Design the fixed axle of a robot's hub motor, held from the body side only. Distances run from the tyre's middle plane, outward positive. A 6003 bearing (17 mm bore) sits at +6 to +16, a 6004 (20 mm bore) at −56 to −44, and a 20 mm shaft seal just inboard. The stator's carrier has a 22 mm bore from −26 to −10 and a 6 mm keyway. The body's 20 mm bore starts at −86, and a flat plate presses down on the axle from −128 to −88. Three 2.8 mm leads, one of 5 and one of 3 mm leave the motor near −35 and end in a socket with a 12 mm spigot at −132, all inside the axle's outline. In assembly a guide rod screws onto the outer end. Peak torque is 25 N m, and a struck step puts 2.1 kN on the tyre. 240 a year.

Everything threads on from one end or the other, so the axle steps up to a 26 mm collar in the middle. Outward come 22 mm for the carrier and 17 mm for the outer bearing; inward it is 20 mm. The collar stops 0.2 mm short of the inner bearing, so closing the motor cannot preload it.

A 12 mm bore, 92 mm deep, takes the leads and the socket's spigot. They enter through a 9 × 15 mm slot cut right across the collar.

A flat 8.5 mm above centre meets the clamp plate. It is the weakest place: 2.1 kN × 88 mm / 618 mm³ is about 300 MPa, so I choose C45, which yields near 305 at this thickness. The margin is thin and has to be tested.

The key passes 25 N m / 11 mm = 2.3 kN, and a circlip groove keeps the carrier against the collar. The nose has an M8 thread for the guide rod. The axle is turned, then milled for flat, key and slot, and zinc-plated.

The model, in build123d:

```python
"""Motor axle. z runs outward from the tyre's middle plane; x points up, toward the clamp plate."""

import math
from collections import namedtuple
from build123d import *

Bore = namedtuple("Bore", "at along d depth kind sink", defaults=("plain", 0))
DOWN = (0, 0, -1)
BOTH = (-1, 1)
PITCH = {3: 0.5, 4: 0.7, 5: 0.8, 6: 1, 8: 1.25, 10: 1.5}  # ISO 261


def sin(a):
    return math.sin(math.radians(a))


def tan(a):
    return math.tan(math.radians(a))


HALF_TRACK = 258
AXLE_D, AXLE_FLAT = 20, 8.5
CLAMP_Y = 150
CLAMP_L = 40
WEB_Z1 = -10
COLLAR_Z = -26
CARRIER_D = 22
COLLAR_D = 26
OUTER_BEARING_Z = 6
INNER_BEARING_Z = -56
AXLE_END_Z, AXLE_BORE, AXLE_BORE_DEEP, LEAD_SLOT_Z, LEAD_SLOT = -132, 12, 92, -35, (15, 9)
KEY_W = 6
KEY_L = 14
KEY_DEEP = 3.5
KEY_Z = -18
CLIP_GROOVE = (21, 1.3)
AXLE_NOSE = [(8, OUTER_BEARING_Z + 10), (8.48, OUTER_BEARING_Z + 9.5), (8.48, OUTER_BEARING_Z), (10.5, OUTER_BEARING_Z), (CARRIER_D / 2 - 0.02, OUTER_BEARING_Z - 0.5),
             (CARRIER_D / 2 - 0.02, COLLAR_Z), (COLLAR_D / 2, COLLAR_Z)]
COLLAR_BACK_Z = INNER_BEARING_Z + 12.2  # 0.2 short of the bearing, so that the cover screws cannot preload it
AXLE_TAIL = [(9.2, AXLE_END_Z), (AXLE_D / 2 - 0.02, AXLE_END_Z + 2), (AXLE_D / 2 - 0.02, COLLAR_BACK_Z), (COLLAR_D / 2, COLLAR_BACK_Z), (COLLAR_D / 2, COLLAR_Z)]


def outline(points, plane=Plane.XY):
    """A closed sketch through (u, v) corners; a third number rounds that corner."""
    path = []
    for k, p in enumerate(points):
        here = Vector(*p[:2])
        if len(p) < 3 or p[2] <= 0:
            path.append([here])
            continue
        a, b = ((Vector(*points[(k + s) % len(points)][:2]) - here).normalized() for s in BOTH)
        half = a.get_angle(b) / 2
        path.append([here + a * (p[2] / tan(half)), here + (a + b).normalized() * (p[2] / sin(half) - p[2]), here + b * (p[2] / tan(half))])
    edges = []
    for before, corner in zip(path[-1:] + path, path):
        if (corner[0] - before[-1]).length > 1e-6:
            edges.append(Edge.make_line(before[-1], corner[0]))
        if len(corner) == 3:
            edges.append(Edge.make_three_point_arc(*corner))
    face = Face(Wire(edges))
    return plane * (face if face.normal_at().Z > 0 else -face)


def oblong(x0, x1, y0, y1, radius=0, plane=Plane.XY):
    return outline([(x0, y0, radius), (x1, y0, radius), (x1, y1, radius), (x0, y1, radius)], plane)


def section_of(points):
    """The half section (radius, z) of a round piece."""
    return outline(points, Plane.XZ)


def tube_section(r0, r1, z0, z1):
    return oblong(r0, r1, z0, z1, plane=Plane.XZ)


def facing(at, normal):
    return Plane(origin=at, z_dir=normal).location


def drill(holes):
    """Cuts holes into the piece being built. A blind thread is drilled three pitches deeper than it is tapped."""
    tools = []
    for h in holes:
        r, mouth = h.d / 2, max(h.sink, h.d) / 2
        wall = [(0, -1), (mouth, -1), *([(mouth, 0), (r, mouth - r)] if h.sink else []), (r, h.depth)]
        if h.kind == "blind":
            core, deep = r - PITCH[h.d] / 2, h.depth + 3 * PITCH[h.d]
            wall += [(core, h.depth), (core, deep), (0, deep + core / tan(59))]
        else:
            wall += [(0, h.depth)]
        tools.append(facing(h.at, h.along) * Solid.revolve(section_of(wall), 360, Axis.Z))
    add(tools, mode=Mode.SUBTRACT)


MANDREL_THREAD = Bore((0, 0, AXLE_NOSE[0][1]), DOWN, 8, 12, "blind")
AXLE_FLAT_Z = (CLAMP_Y - HALF_TRACK - CLAMP_L / 2 - 0.2, CLAMP_Y - HALF_TRACK + CLAMP_L / 2 + 0.2)

bore_end = AXLE_END_Z + AXLE_BORE_DEEP
with BuildPart() as axle:
    revolve(section_of([(0, AXLE_NOSE[0][1]), *AXLE_NOSE, *AXLE_TAIL[-2::-1], (AXLE_BORE / 2, AXLE_END_Z), (AXLE_BORE / 2, bore_end), (0, bore_end + AXLE_BORE / 2 / tan(70))]), Axis.Z)
    revolve(tube_section(CLIP_GROOVE[0] / 2, COLLAR_D, WEB_Z1, WEB_Z1 + CLIP_GROOVE[1]), Axis.Z, mode=Mode.SUBTRACT)
    extrude(oblong(AXLE_FLAT, AXLE_D, *AXLE_FLAT_Z, plane=Plane.XZ), AXLE_D, both=True, mode=Mode.SUBTRACT)
    with BuildSketch(Plane.YZ.offset(CARRIER_D / 2 - KEY_DEEP)), Locations((0, KEY_Z)):
        SlotOverall(KEY_L, KEY_W, rotation=90)
    extrude(amount=KEY_W, mode=Mode.SUBTRACT)
    with BuildSketch(Plane.YZ), Locations((0, LEAD_SLOT_Z)):  # the leads leave on both sides, bedded in silicone
        SlotOverall(*LEAD_SLOT, rotation=90)
    extrude(amount=COLLAR_D, both=True, mode=Mode.SUBTRACT)
    drill([MANDREL_THREAD])

result = axle.part
```
